- Keeps one propeller of a 79 g indoor drone off flat walls. It goes on and off by hand.
- Datum: motor shaft; height from the shoulder of the motor pod; mm.
- Pod: shoulder 14.2 across. Above it stands a spigot 11.5 across and 3.4 high, with a slot 2.8 wide toward the craft's body and one 2.0 wide opposite.
- At 90° to the slots the spigot has two sprung heads, 2 wide, crest at height 2.65, backs sloping at 40°. Each takes about 4 N to push in by 0.2. Below the heads their fingers lie 0.3 further in, each in a gap at least 5.6 wide.
- Propeller: radius 35.1, blades between heights 8 and 10.5; hub stem 4.2 across, down to 3.6.
- The floor is at −23.
- Loads: light touches on walls; the craft hanging from one guard, 0.78 N.
- 200,000 a year.

A guard should bend and spring back, and 200,000 a year pay for a mould, so it is moulded in PA6.

The band runs at radius 43.8 over 101°, 8 mm outside the blade tip. Its middle lies low, at heights −2.5 to 2.3; the ends rise past the blades to 4.3 mm balls. A wall is stopped, a finger above the band is not.

Two struts join it to a cap of bore 11.58. At their thinnest, 1.35 x 2, hanging the craft from the band's middle gives about 17 MPa.

Beads 0.25 high catch under the sprung heads. Hanging tips the cap about its rim: 0.78 x 50.9 / 7.1 = 5.6 N. The snap should hold about 16 N, still to be tested. A key 2.6 wide enters only the wider slot. The hub's stem turns in a 6 mm hole, so the propeller comes off before the guard.

The model, in FreeCAD:

```python
"""Guard. Pod cap, two struts and the band with its balls; +x points outward, and z = 0 is the floor, 23 below the pod's shoulder."""

import math
import FreeCAD as App
import Part
from FreeCAD import Vector

WALL = 1.0
RIB_DRAFT = 0.7
LEAD_IN = 0.3
POD_D = 14.6
POD_END_D = 14.2
POD_TOP = 23
SPIGOT_D = 11.5
KEY_W = 2.6
HEAD_Z = 25.65
HEAD_BACK = 40
BARB, BARB_W, BARB_LEAD, BARB_PRELOAD = 0.25, 3, 20, 0.04  # the beads are shallow enough to strip from the core
HUB_HOLE = 6
GUARD_R, BAND_T = 43.8, 1.45
BAND = [(0, 20.5, 25.3), (8, 20.7, 25.4), (16, 21.3, 25.9), (23, 22.5, 26.8), (29, 24.3, 28.3), (34, 26.5, 30.3), (38.5, 29.2, 32.9), (42, 32.1, 35.6), (45, 35.1, 38.6), (47.3, 37.9, 41.4), (49.5, 40.2, 42.3)]
BALL_D, BALL_ANGLE, BALL_Z = 4.3, 50.6, 41.4
STRUT_ANGLE = 22.5
STRUT = [(6.4, 2.6, 23.2, 26.3), (8, 1.35, 23.2, 25.2), (30, 1.35, 23.2, 25.5), (41.8, 1.45, 22.8, 26.1), (GUARD_R, 2.6, 22.8, 26.4)]  # radius, width, underside, top
CROWNING = 0.1  # of the sides of band and struts, for draft
CAP_TOP, CAP_PLAY = 27.5, 0.04
Z_AXIS = Vector(0, 0, 1)


def polar(radius, angle):
    return radius * math.cos(math.radians(angle)), radius * math.sin(math.radians(angle))


def lens_section(x, y, angle, width, low, high):
    """An upright bar's section with slightly crowned sides, its width along the given angle."""
    place = App.Placement(Vector(x, y, 0), App.Rotation(Z_AXIS, angle))

    def point(across, z):
        return place.multVec(Vector(across, 0, z))

    edge, middle = width / 2 - CROWNING, (low + high) / 2
    return Part.Wire([
        Part.Arc(point(edge, low), point(width / 2, middle), point(edge, high)).toShape(),
        Part.LineSegment(point(edge, high), point(-edge, high)).toShape(),
        Part.Arc(point(-edge, high), point(-width / 2, middle), point(-edge, low)).toShape(),
        Part.LineSegment(point(-edge, low), point(edge, low)).toShape(),
    ])


def turned(*profile):
    """A solid of revolution about z from corners (radius, z)."""
    points = [Vector(radius, 0, z) for radius, z in profile]
    face = Part.Face(Part.makePolygon(points + points[:1]))
    return face.revolve(Vector(0, 0, 0), Z_AXIS, 360)


def rectangle(x, y, z, length, width):
    corners = [(-1, -1), (1, -1), (1, 1), (-1, 1), (-1, -1)]
    return Part.makePolygon([Vector(x + i * length / 2, y + j * width / 2, z) for i, j in corners])


def rib(x, y, length, width, root, tip, draft=RIB_DRAFT):
    """A drafted block that is length x width at its tip and grows toward its root."""
    grow = 2 * abs(tip - root) * math.tan(math.radians(draft))
    return Part.makeLoft([rectangle(x, y, root, length + grow, width + grow), rectangle(x, y, tip, length, width)], True, True)


def ring_piece(width, root, tip, *profile, draft=RIB_DRAFT):
    """What a drafted block along +x, that wide at its tip, takes out of a turned ring."""
    ring = turned(*profile).rotated(Vector(0, 0, 0), Z_AXIS, 180)
    return ring.common(rib(POD_D / 2, 0, POD_D - 1, width, root, tip, draft))


def head_back(radius):
    """The height of the sloping back of a finger's head."""
    return HEAD_Z - (SPIGOT_D / 2 - radius) / math.tan(math.radians(HEAD_BACK))


def band_sections():
    rows = [(-angle, low, high) for angle, low, high in BAND[:0:-1]] + BAND
    return [lens_section(*polar(GUARD_R, angle), angle, BAND_T, low, high) for angle, low, high in rows]


bore = SPIGOT_D / 2 + CAP_PLAY
strut = Part.makeLoft([lens_section(radius, 0, 90, width, low, high) for radius, width, low, high in STRUT], True, True)
crest, lift = bore - BARB, BARB_PRELOAD / math.tan(math.radians(HEAD_BACK))
low = head_back(crest) + lift - 0.2
barb = ring_piece(BARB_W, CAP_TOP, POD_TOP, (bore + BARB, low - 2 * BARB / math.tan(math.radians(BARB_LEAD))), (crest, low), (crest, head_back(crest) + lift), (bore + BARB, head_back(bore + BARB) + lift))
cap = turned((bore + LEAD_IN, POD_TOP), (POD_END_D / 2 - 0.15, POD_TOP), (POD_END_D / 2, POD_TOP + 0.15), (POD_END_D / 2 - 0.05, CAP_TOP - 0.3), (POD_END_D / 2 - 0.35, CAP_TOP), (HUB_HOLE / 2, CAP_TOP), (HUB_HOLE / 2, CAP_TOP - WALL), (bore, CAP_TOP - WALL), (bore, POD_TOP + LEAD_IN))
key = Part.makeBox(WALL, KEY_W, CAP_TOP - POD_TOP - WALL, Vector(-bore + 0.3 - WALL / 2, -KEY_W / 2, POD_TOP + LEAD_IN))
barbs = [barb.rotated(Vector(0, 0, 0), Z_AXIS, angle) for angle in (90, 270)]
struts = [strut.rotated(Vector(0, 0, 0), Z_AXIS, angle) for angle in (-STRUT_ANGLE, STRUT_ANGLE)]
band = Part.makeLoft(band_sections(), True, False, False, 8)
balls = [Part.makeSphere(BALL_D / 2, Vector(*polar(GUARD_R, way * BALL_ANGLE), BALL_Z)) for way in (1, -1)]

result = cap.multiFuse([key] + barbs + struts + [band] + balls).removeSplitter()
Part.show(result)
```
